Design the white skin between the robot's base and head. It carries neither head nor arms. Heights count from its foot; x is sideways, y to the back.

- Base: six M6 on a 260 mm circle. The mast, within a 200 mm circle, enters from below. Its top flanges, within a 171 mm circle, reach up to the top plate. Shims of 1 mm under the mast set it, with top plate, head and shoulders, up to 3 mm higher or lower, to suit each moulded body.
- Top plate: 216 mm diameter, underside at 655.5, with four 8.7 mm pins on a 196 mm circle at 45 degrees, reaching 12 mm down. The neck drive below it is 165 mm across.
- Head: flat underside at 671.5.
- Shoulders: 60 mm collars at height 583.5, where the arms' inner faces are at x ±221.
- Back: a hatch on six M4 at x ±98, heights 299.5, 443.5 and 587.5. A 150 × 250 mm panel comes out here, and screws at x ±61 and ±79, height 583.5, are driven from behind.

A blow of 200 N lands on the hatch at 503.5. Indoors, dry to damp. Twelve a year, without visible seams.

Twelve seamless hollow bodies a year suit rotational moulding: one simple tool and no joint to fill. The material is PA6, 3 mm thick, routed and painted.

PA6 may grow about 0.8 % in damp air, 5.3 mm over the 663.5 mm height. The shell is therefore fixed only at its foot. A well in the top keeps its floor 6 mm under the top plate, and the rim stays 8 mm under the head. The shims leave an error of 0.5 mm, so growth and error take 5.8 of the 6 mm. Four radial notches, 9.2 mm wide, slide on the pins and steady the top against a blow on the hatch. The 72 mm shoulder holes leave 6 mm round the collars. Their middles are marked out 66 mm below the well's floor, not from the foot, so that they follow the shimmed mast.

The side is a single arc, 436 mm across at the shoulders and 308 mm at the foot, inside the arms. The top falls 2 mm toward its rim so that it doesn't warp.

The foot opening is 220 mm, for the mast, and the top opening 176 mm, for the neck drive and the mast's top flanges. The back window, 170 × 328 mm, passes the panel and uncovers the shoulder screws.

The part in CadQuery (millimetres):

```python
"""Body shell. Here z counts from the floor: the foot lies at z = 216.5, on the heads of its rivet nuts."""

import math
import cadquery as cq

BASE_TOP = 215
BODY_R, BODY_ARC, BODY_TOP = 218, 2700, 880  # the side is one arc, widest at the shoulders
BODY_RIM_R, BODY_FOOT_R = 8, 6
BODY_CROWN, BODY_CROWN_R = 2, 136  # the top falls a little toward its rim, so that it doesn't warp
SHELL_WALL = 3
SHOULDER_Z = 800
SHELL_NUT = {4: (6, 11, 1, 11, 5), 6: (9, 16, 1.5, 17, 8)}  # slotted, for moulded walls of uneven thickness
BODY_Z = BASE_TOP + SHELL_NUT[6][2]
FOOT_OPENING, FOOT_PCD = 220, 260
TOP_PLATE_Z = 872
TOP_OPENING = 176
GUIDE_NOTCH_W = 9.2
GUIDE_NOTCH_R = 104
BODY_FLOAT = 6
WELL_R = 109
WELL_Z = TOP_PLATE_Z - BODY_FLOAT
WINDOW_W, WINDOW_Z, WINDOW_R = 170, (496, 824), 15
HATCH_SCREW_X = 98
HATCH_SCREW_Z = (516, 660, 804)
PLUG_D = 60
SHOULDER_HOLE = PLUG_D + 2 * BODY_FLOAT


def body_radius(z, inset=0.0):
    return BODY_R - BODY_ARC + math.sqrt((BODY_ARC - inset) ** 2 - (z - SHOULDER_Z) ** 2)


def on_body(degrees, z):
    """A place on the body's side, square to it; degrees count from the back."""
    slope = math.degrees(math.asin((z - SHOULDER_Z) / BODY_ARC))
    return cq.Location((0, 0, 0), (0, 0, 1), degrees) * cq.Location((0, body_radius(z), z), (1, 0, 0), slope - 90)


def body_form(inset=0.0):
    """The body as a solid, with the well for the top plate under the head; inset gives its inside."""
    foot, top, well = BODY_Z + inset, BODY_TOP - inset, WELL_Z - inset
    well_r = WELL_R + inset * math.tan(math.radians(22.5))
    side_foot, side_shoulder, side_top = [
        (body_radius(z, inset), z) for z in (foot, SHOULDER_Z, top - BODY_CROWN)
    ]
    crown_w = side_top[0] - BODY_CROWN_R
    crown_arc = (crown_w**2 + BODY_CROWN**2) / (2 * BODY_CROWN)  # level where it meets the flat top
    crown_middle = (
        BODY_CROWN_R + crown_w / 2,
        top - crown_arc + math.sqrt(crown_arc**2 - (crown_w / 2) ** 2),
    )
    outline = (
        cq.Workplane("XY")
        .moveTo(*side_foot)
        .threePointArc(side_shoulder, side_top)
        .threePointArc(crown_middle, (BODY_CROWN_R, top))
        .lineTo(well_r + top - well, top)
        .lineTo(well_r, well)
        .lineTo(0, well)
        .lineTo(0, foot)
        .close()
    )
    profile = cq.Sketch().face(outline.val())
    for (x, z), radius in (
        (side_foot, BODY_FOOT_R - inset),
        (side_top, BODY_RIM_R - inset),
        ((well_r + top - well, top), BODY_FOOT_R - inset),
        ((well_r, well), 3 + inset),
    ):
        profile = profile.vertices(cq.selectors.NearestToPointSelector((x, z, 0))).fillet(radius).reset()
    return cq.Workplane("XZ").placeSketch(profile).revolve(360, (0, 0, 0), (0, 1, 0))


HATCH_SCREWS = [(side * math.degrees(math.asin(HATCH_SCREW_X / body_radius(z))), z) for z in HATCH_SCREW_Z for side in (-1, 1)]


# opening and rivet nuts in the foot
foot_holes = (
    cq.Workplane("XY", origin=(0, 0, BODY_Z))
    .circle(FOOT_OPENING / 2)
    .polarArray(FOOT_PCD / 2, 0, 360, 6)
    .circle(SHELL_NUT[6][0] / 2)
    .extrude(2 * SHELL_WALL)
)

# opening in the top
top_opening = cq.Workplane("XY", origin=(0, 0, WELL_Z)).circle(TOP_OPENING / 2).extrude(-2 * SHELL_WALL)

# They run outward from the top opening, so that the body can grow across too.
guide_notches = (
    cq.Workplane("XY", origin=(0, 0, WELL_Z))
    .polarArray(TOP_OPENING / 2, 45, 360, 4)
    .slot2D(2 * GUIDE_NOTCH_R - TOP_OPENING, GUIDE_NOTCH_W)
    .extrude(-2 * SHELL_WALL)
)

shoulder_holes = (
    cq.Workplane("XY")
    .pushPoints([on_body(90, SHOULDER_Z), on_body(-90, SHOULDER_Z)])
    .cylinder(8 * SHELL_WALL, SHOULDER_HOLE / 2)
)

# service window in the back
window_outline = cq.Sketch().rect(WINDOW_W, WINDOW_Z[1] - WINDOW_Z[0]).vertices().fillet(WINDOW_R)
window = (
    cq.Workplane("XZ", origin=(0, 0, sum(WINDOW_Z) / 2))
    .placeSketch(window_outline)
    .extrude(-2 * BODY_R)
)

hatch_holes = (
    cq.Workplane("XY")
    .pushPoints([on_body(*place) for place in HATCH_SCREWS])
    .cylinder(4 * SHELL_WALL, SHELL_NUT[4][0] / 2)
)

result = (
    body_form()
    .cut(body_form(SHELL_WALL))
    .cut(foot_holes)
    .cut(top_opening.union(guide_notches))
    .cut(shoulder_holes)
    .cut(window)
    .cut(hatch_holes)
)
```
